A robot's head turns 60° to each side on this upright shaft, and all its leads run up inside. Heights are from the underside of the lower bearing.

- Two bearings, 30 x 42 x 7, at 0 to 7 and 40 to 47. The shaft enters from above. An M30 x 1.5 locknut, 10.7 high, clamps the inner rings from below through a 6 mm spacer; a 33 mm spacer stands between the rings.
- Belt pulley, bore 30, from 61 to 81, with a set screw at 65.
- Cover sleeve, bore 30.1, with set screws at 92 and 106.
- Head yoke, bore 30, from 186; it rests on the shaft's end at 204 and has set screws at 192 and 200.
- A 6 mm pin at 56.5 must stick out forward to 30 mm radius, to meet end stops at 27 mm radius. The set screws all come from behind.
- Inside: several leads up to 3 mm, and plugs of 9 x 7 mm.
- Loads: 100 N sideways at 240; 2.5 N m of twist.
- 20 a year.

The leads set the bore: 22 mm lets a 9 x 7 plug pass beside leads that are already in. With the bearings' 30 mm outside, 4 mm of wall remain. At the upper bearing, 100 N x 197 mm = 19.7 N m meets a section modulus of about 1,880 mm³, which is roughly 10 MPa. Aluminium 6061 is ample, and turning from tube saves drilling a 222 mm hole.

A 34 mm shoulder rests on the upper inner ring. Above it a 38 mm collar carries the pulley, and its 8 mm wall grips the pressed-in stop pin. The bearing journals are 30.01 mm for a firm seat; the upper part is 29.97, so pulley, sleeve and yoke slide on. Below, a relief groove ends the 14 mm of M30 x 1.5 thread.

Flats 1 mm deep, all on one side, take the set screws. They keep the parts in line, and burrs don't block removal.

The part in CadQuery (millimetres):

```python
"""Neck shaft. x points forward, and z counts from the robot's floor: the underside of the lower bearing, the brief's zero, is at z = 1040."""

import cadquery as cq

DOWEL_PRESS = 5.98
TIGHT, SLIP, LEAD = 0.01, 0.03, 0.5  # k5 under a bearing; play of a slip fit; lead-in chamfer
SHAFT_D, SHAFT_BORE, SHAFT_Z, SHAFT_SHOULDER, SHAFT_COLLAR = 30, 22, (1022, 1244), 34, 38
NECK_BEARING, NECK_BEARING_Z = (30, 42, 7), (1040, 1080)
PULLEY_Z = 1101
FINGER_Z = 1096.5
FLAT_DEEP = 1
SHAFT_FLATS = [(1102, 1150), (1228, 1246)]  # for the set screws of pulley, sleeve and yoke

(low, top), bore, journal, upper, collar_r = SHAFT_Z, SHAFT_BORE / 2, (SHAFT_D + TIGHT) / 2, (SHAFT_D - SLIP) / 2, SHAFT_COLLAR / 2
relief, shoulder_z, r = NECK_BEARING_Z[0] - 1, NECK_BEARING_Z[1] + NECK_BEARING[2], SHAFT_D / 2

# M30 x 1.5 at the foot, for the locknut
shaft = (
    cq.Workplane("XZ")
    .polyline([
        (bore + LEAD, low), (r - 1, low), (r, low + 1), (r, relief - 3),
        (r - 1.2, relief - 3), (r - 1.2, relief), (journal, relief), (journal, shoulder_z),
        (SHAFT_SHOULDER / 2, shoulder_z), (SHAFT_SHOULDER / 2, shoulder_z + 3),
        (collar_r, shoulder_z + 3), (collar_r, PULLEY_Z), (upper, PULLEY_Z),
        (upper, top - LEAD), (upper - LEAD, top), (bore + LEAD, top),
        (bore, top - LEAD), (bore, low + LEAD),
    ])
    .close()
    .revolve(360, (0, 0), (0, 1))
)

for start, end in SHAFT_FLATS:
    flat = cq.Workplane("XY", origin=(-r - 1, -r, start)).box(FLAT_DEEP + 1, 2 * r, end - start, centered=False)
    shaft = shaft.cut(flat)

finger_hole = cq.Workplane("YZ", origin=(0, 0, FINGER_Z)).circle(DOWEL_PRESS / 2).extrude(SHAFT_COLLAR)
shaft = shaft.cut(finger_hole)

result = shaft
```
